The tilt drive of a hired camera head sits on the outside of one arm. It needs a stiff cover that survives knocks in transport.

Positions are in mm from the tilt axis on the arm's outer face, given as (rearward, up).

- The arm's face runs from −42.5 to 82.5 rearward and −42 to 40 up.
- The drive fills −35.5 to 71 rearward and −30 to 32 up, and stands 29.5 out.
- Four posts with M3 threads end 30 out from the arm, at (33, −28.5), (−31, −28.5), (71, 28.5) and (−31, 28.5).
- A rubber edging goes round the cover's open edge. It is 2 thick outside, needs a straight band 5 high, and puts a 1 mm lip between cover and arm.
- The cover may stand out 50 at most.
- Screw heads must not stand proud.
- 300 a year, for indoor use.

At 300 a year a sand pattern is cheap beside a die, and a 3 mm aluminium wall takes transport knocks. A356 fills such a wall well.

The box is 121 × 76 mm with 10 mm corners. With the edging added it fills the arm's width and stays within its height. It stands 33.8 mm out, so the inner face at 30.8 mm clears the drive by 1.3 mm.

The walls have 1° of draft so that the pattern leaves the sand. The edging needs a straight seat, so the casting carries a thicker band there, milled to size. The open edge is milled at 1 mm from the arm, where the rubber lip fits under it.

Inside, four pads are milled to meet the posts at 30 mm. They leave 3.8 mm of metal, enough for countersinks 1.7 mm deep that bring the M3 heads flush. The outside is linished and powder-coated.

CAD program (CadQuery, mm):

```python
"""Tilt cover. The origin is on the tilt axis at the arm's outer face; x runs up, y forward and z out from the arm."""

import cadquery as cq

M3_CLEAR = 3.4
DRAFT = 1
CAST_STOCK = 1.5
COVER_Y, COVER_L, COVER_W, COVER_R, COVER_TOP, COVER_EDGE_R = -20, 121, 76, 10, 33.8, 1.5
COVER_WALL = 3
COVER_POST_L = 30
COVER_PAD_D = 10
COVER_POSTS = [(-28.5, -33), (-28.5, 31), (28.5, -71), (28.5, 31)]  # the first stands beside the motor
SINK_D = 6.72  # for ISO 10642 M3
RIM_LIP = 1
COVER_MOUTH = RIM_LIP - CAST_STOCK
RIM_SEAT_Z, RIM_STOCK = 6, 1.7  # a cast band that is milled to the rim's seat


def cover_outline(z, offset=0):
    """The cover's rounded outline at height z, grown by offset."""
    outline = (
        cq.Sketch()
        .rect(COVER_W + 2 * offset, COVER_L + 2 * offset)
        .vertices()
        .fillet(COVER_R + offset)
    )
    return cq.Workplane("XY", origin=(0, COVER_Y, z)).placeSketch(outline)


def cover_block():
    """The tilt cover's outside as it is cast, with stock on its edge and on the rim's seat."""
    block = (
        cover_outline(COVER_MOUTH)
        .extrude(COVER_TOP - COVER_MOUTH, taper=DRAFT)
        .faces(">Z")
        .edges()
        .fillet(COVER_EDGE_R)
    )
    band = cover_outline(COVER_MOUTH, RIM_STOCK).extrude(RIM_SEAT_Z - COVER_MOUTH, taper=DRAFT)
    return block.union(band)


def cover_casting():
    """The tilt cover as it is cast, with stock on its pads."""
    mouth, floor = COVER_MOUTH, COVER_TOP - COVER_WALL
    room = (
        cover_outline(mouth, -COVER_WALL)
        .extrude(floor - mouth, taper=DRAFT)
        .faces(">Z")
        .edges()
        .fillet(COVER_EDGE_R)
    )
    post = cq.Solid.makeCone(COVER_PAD_D / 2 - 1.5, COVER_PAD_D / 2 + 0.5, 2.7)
    posts = (
        cq.Workplane("XY", origin=(0, 0, COVER_POST_L - CAST_STOCK))
        .pushPoints(COVER_POSTS)
        .eachpoint(lambda loc: post.moved(loc), True)
    )
    return cover_block().cut(room).union(posts)


# the rim's seat
seat = cover_outline(RIM_LIP).extrude(COVER_TOP + 1 - RIM_LIP)

pads = (
    cq.Workplane("XY", origin=(0, 0, COVER_POST_L))
    .pushPoints(COVER_POSTS)
    .circle(COVER_PAD_D / 2)
    .extrude(-2)
)

cover = (
    cover_casting()
    .intersect(seat)
    .cut(pads)
    .copyWorkplane(cq.Workplane("XY", origin=(0, 0, COVER_TOP)))
    .pushPoints(COVER_POSTS)
    .cskHole(M3_CLEAR, SINK_D, 90)
)

result = cover
```
